We need the weatherproof body of a robot's tilting camera, with a lamp beside it, 40 a year. Take x along the tilt axis and y along the view, crossing at zero. A spindle flange of 55 mm, with a 36 mm pilot and four M3 screws on a 45 mm circle, one of them 83° from +y toward +z, bolts on at x = 39. The case that carries the spindle starts at x = 44, and the body must turn clear of it. The zoom camera, 46 mm wide, 52 high and 88 long plus 7 mm of lens, starts at y = -14 and is held from below by M3 screws at y = 10 and 50. A window bezel of 86 mm seats at y = 82; its spigot is 79.7 mm wide and 14 long, with a 77 × 2 O-ring and two M3 threads at y = 76.5, top and bottom. The lamp is 24 mm across and 25 long. Everything must stay within 105 mm of the tilt axis.

Two barrels, a flat pad and an inner wire duct in one closed body suit powder printing: in PA12 they come out as one piece, with no joint between camera and lamp to seal.

The main barrel matches the 86 mm bezel. With 3 mm walls its bore is 80 mm, which squeezes the 2 mm O-ring to 1.5 mm. The mouth opens at 18° over 3 mm, so its edge doesn't cut the ring going in. The ring then passes the bezel screws' two holes, whose inner edges could nick it if left sharp. Free, it stands 0.5 mm out past the bore, so these edges are bevelled by 0.5 mm. The rear is closed at y = -72, and the farthest front corner is 93 mm from the tilt axis.

The spindle's side is cut flat at x = 39, on a pad 10 mm thick. The barrel's inner wall stands at x = 40 there, so a pad only as wide as the flange's 56 mm recess would miss it: at y = 28 and y = -28 a slit up to 1 mm wide and 18 mm long would let rain in. The pad is therefore 62 mm across, with a rim round the recess up to x = 42, which overlaps the wall by 2 mm and stays 2 mm clear of the case. Its four holes take threaded inserts, as M3 threads in nylon would wear. A 24 mm wide rib on the floor lifts the camera to the middle; its screws go in from below. Their holes lead into the body, and so does the spindle's joint, so both screw heads and the flange are bedded in sealant.

The lamp's 30 mm barrel merges with the main one, and an 8 mm duct between them takes its wires. Rain that passed the lamp would reach the camera by that duct, so the lamp is glued in all round.

The model, in build123d:

```python
"""Camera shell."""

from functools import cache
from math import acos, atan2, cos, degrees, hypot, radians, sin, tan
from build123d import *

X, Y, Z = Vector(1, 0, 0), Vector(0, 1, 0), Vector(0, 0, 1)
CUT = Mode.SUBTRACT
CAMERA_TILT = -38
CLEAR = {2: 2.4, 2.5: 2.9, 3: 3.4, 4: 4.5, 5: 5.5, 6: 6.6, 8: 9}
CAP_HEAD = {2: 3.8, 2.5: 4.5, 3: 5.5, 4: 7, 5: 8.5, 6: 10, 8: 13}
LEAD_IN = 0.5
NECK_D = 55
SPINDLE_T = 4
SPINDLE_CIRCLE = 45
HEAD_GAP = 1
HEAD_X = (44, 88)
CAMERA_D, CAMERA_Y, CAMERA_WALL = 86, (-72, 82), 3
BEZEL_SCREW_Z = -5.5
BEZEL_LEAD_IN = (3, 18)  # for its O-ring, to ISO 3601-2: length and degrees
LAMP_D, LAMP_AT, LAMP_Y = 30, (-46, 32), (-58, 14)
ZOOM = (46, 88, 52)
ZOOM_SCREWS_Y = (10, 50)


def polar(r, angle, about=(0, 0)):
    return (about[0] + r * cos(radians(angle)), about[1] + r * sin(radians(angle)))


def circle_of(d, count, start=0, about=(0, 0)):
    return [polar(d / 2, start + 360 * k / count, about) for k in range(count)]


def level(axis, at):
    """The sketch plane square to an axis. Its coordinates are (y, z), (x, z) or (x, y)."""
    return Plane.YZ.offset(at) if axis == X else Plane.XZ.offset(-at) if axis == Y else Plane.XY.offset(at)


def outline(*points, bevel=False):
    """A closed sketch through (u, v) or (u, v, size); a size rounds or bevels that corner."""
    spans = []
    for before, here, after in zip(points[-1:] + points[:-1], points, points[1:] + points[:1]):
        p, size = Vector(*here[:2]), here[2] if len(here) > 2 else 0
        a, b = (Vector(*before[:2]) - p).normalized(), (Vector(*after[:2]) - p).normalized()
        half = radians(a.get_angle(b)) / 2
        back = size if bevel else size / tan(half)
        crown = p + (a + b).normalized() * (size / sin(half) - size) if size and not bevel else None
        spans.append((p + a * back, crown, p + b * back))
    with BuildSketch() as sketch:
        with BuildLine():
            for (start, crown, end), (following, _, _) in zip(spans, spans[1:] + spans[:1]):
                if crown is not None:
                    ThreePointArc(start, crown, end)
                elif start != end:
                    Line(start, end)
                if end != following:
                    Line(end, following)
        make_face()
    return sketch.sketch


def panel(u0, u1, v0, v1, r=0):
    return outline((u0, v0, r), (u1, v0, r), (u1, v1, r), (u0, v1, r))


def band(*circles):
    """The sketch inside a band laid round circles (u, v, radius), given anticlockwise."""
    pairs = list(zip(circles, circles[1:] + circles[:1]))
    leaves = [degrees(atan2(b[1] - a[1], b[0] - a[0]) - acos((a[2] - b[2]) / hypot(b[0] - a[0], b[1] - a[1])))
              for a, b in pairs]
    with BuildSketch() as sketch:
        with BuildLine():
            for (a, b), arrive, leave in zip(pairs, leaves[-1:] + leaves[:-1], leaves):
                middle = arrive + (leave - arrive) % 360 / 2
                ThreePointArc(*(polar(a[2], angle, a) for angle in (arrive, middle, leave)))
                Line(polar(a[2], leave, a), polar(b[2], leave, b))
        make_face()
    return sketch.sketch


def pad(axis, sketch, start, end, mode=Mode.ADD):
    """Extrudes a sketch along an axis, between two levels."""
    extrude(level(axis, min(start, end)) * sketch, amount=abs(end - start), dir=axis, mode=mode)


def boss(axis, d, start, end, at=((0, 0),), mode=Mode.ADD):
    with BuildSketch() as sketch:
        with Locations(*at):
            Circle(d / 2)
    pad(axis, sketch.sketch, start, end, mode)


def holes(axis, d, start, end, at=((0, 0),)):
    boss(axis, d, start, end, at, CUT)


def turned(*section, axis=Z, at=(0, 0), mode=Mode.ADD):
    """Revolves a section of (diameter, level) or (diameter, level, chamfer) about an axis."""
    origin = level(axis, 0).from_local_coords(at)
    radial = Y if axis == X else X
    sketch = outline(*[(p[0] / 2, *p[1:]) for p in section], bevel=True)
    revolve(Plane(origin, radial, radial.cross(axis)) * sketch, Axis(origin, axis), mode=mode)


def seat(axis, d, mouth, floor, at=(0, 0), lead=LEAD_IN):
    """A bore with a chamfer at its mouth."""
    inward = lead if floor > mouth else -lead
    turned((0, mouth), (d + 2 * lead, mouth), (d, mouth + inward), (d, floor), (0, floor), axis=axis, at=at, mode=CUT)


def countersunk(axis, screw, mouth, end, at):
    """Clearance holes for ISO 10642 screws."""
    for point in at:
        seat(axis, CLEAR[screw], mouth, end, point, (2.24 * screw - CLEAR[screw]) / 2)


def counterbored(axis, screw, mouth, floor, end, at):
    holes(axis, CLEAR[screw], mouth, end, at)
    holes(axis, CAP_HEAD[screw] + 0.7, mouth, floor, at)


def spindle_screws(turn=0):
    return circle_of(SPINDLE_CIRCLE, 4, 45 + turn)


CAMERA_PAD_X = HEAD_X[0] - HEAD_GAP - SPINDLE_T


@cache
def make_camera_shell():
    """With the lamp's barrel; its origin is on the tilt axis."""
    (rear, front), bore = CAMERA_Y, CAMERA_D - 2 * CAMERA_WALL
    with BuildPart() as part:
        turned((0, rear), (CAMERA_D, rear, 1), (CAMERA_D, front), (0, front), axis=Y)
        turned((0, LAMP_Y[0]), (LAMP_D, LAMP_Y[0], 1), (LAMP_D, LAMP_Y[1], 1), (0, LAMP_Y[1]), axis=Y, at=LAMP_AT)
        pad(Y, band((0, 0, 8), (*LAMP_AT, 8)), LAMP_Y[0] + 2, LAMP_Y[1] - 2)
        lead, angle = BEZEL_LEAD_IN
        turned((0, rear + CAMERA_WALL), (bore, rear + CAMERA_WALL), (bore, front - lead),
               (bore + 2 * lead * tan(radians(angle)), front), (0, front), axis=Y, mode=CUT)
        for s in (-1, 1):
            countersunk(Z, 3, s * CAMERA_D / 2, 0, [(0, front + BEZEL_SCREW_Z)])
            # A cone from within bevels the hole's inner edge, which the O-ring passes
            tip = bore / 2 + CLEAR[3] / 2 + LEAD_IN
            turned((0, s * (tip - 3)), (6, s * (tip - 3)), (0, s * tip), at=(0, front + BEZEL_SCREW_Z), mode=CUT)
        # The pad's rim, round the flange's recess, joins the barrel's wall
        boss(X, NECK_D + 1 + 2 * CAMERA_WALL, CAMERA_PAD_X - 10, CAMERA_PAD_X + 3)
        holes(X, NECK_D + 1, CAMERA_PAD_X, CAMERA_D)
        holes(X, 36.2, CAMERA_PAD_X - 10, CAMERA_PAD_X)
        holes(X, 4, CAMERA_PAD_X - 7, CAMERA_PAD_X, spindle_screws(-CAMERA_TILT))
        pad(Y, panel(-12, 12, -bore / 2, -ZOOM[2] / 2), ZOOM_SCREWS_Y[0] - 10, ZOOM_SCREWS_Y[1] + 10)
        counterbored(Z, 3, -CAMERA_D / 2, -ZOOM[2] / 2 - 6, 0, [(0, y) for y in ZOOM_SCREWS_Y])
        holes(Y, LAMP_D - 9, LAMP_Y[0] + CAMERA_WALL, LAMP_Y[1], [LAMP_AT])
        holes(Y, LAMP_D - 5.8, LAMP_Y[1] - 25, LAMP_Y[1], [LAMP_AT])
        pad(Y, band((0, 0, 4), (*LAMP_AT, 4)), LAMP_Y[0] + 6, LAMP_Y[0] + 28, CUT)
    return part.part


result = make_camera_shell()
```
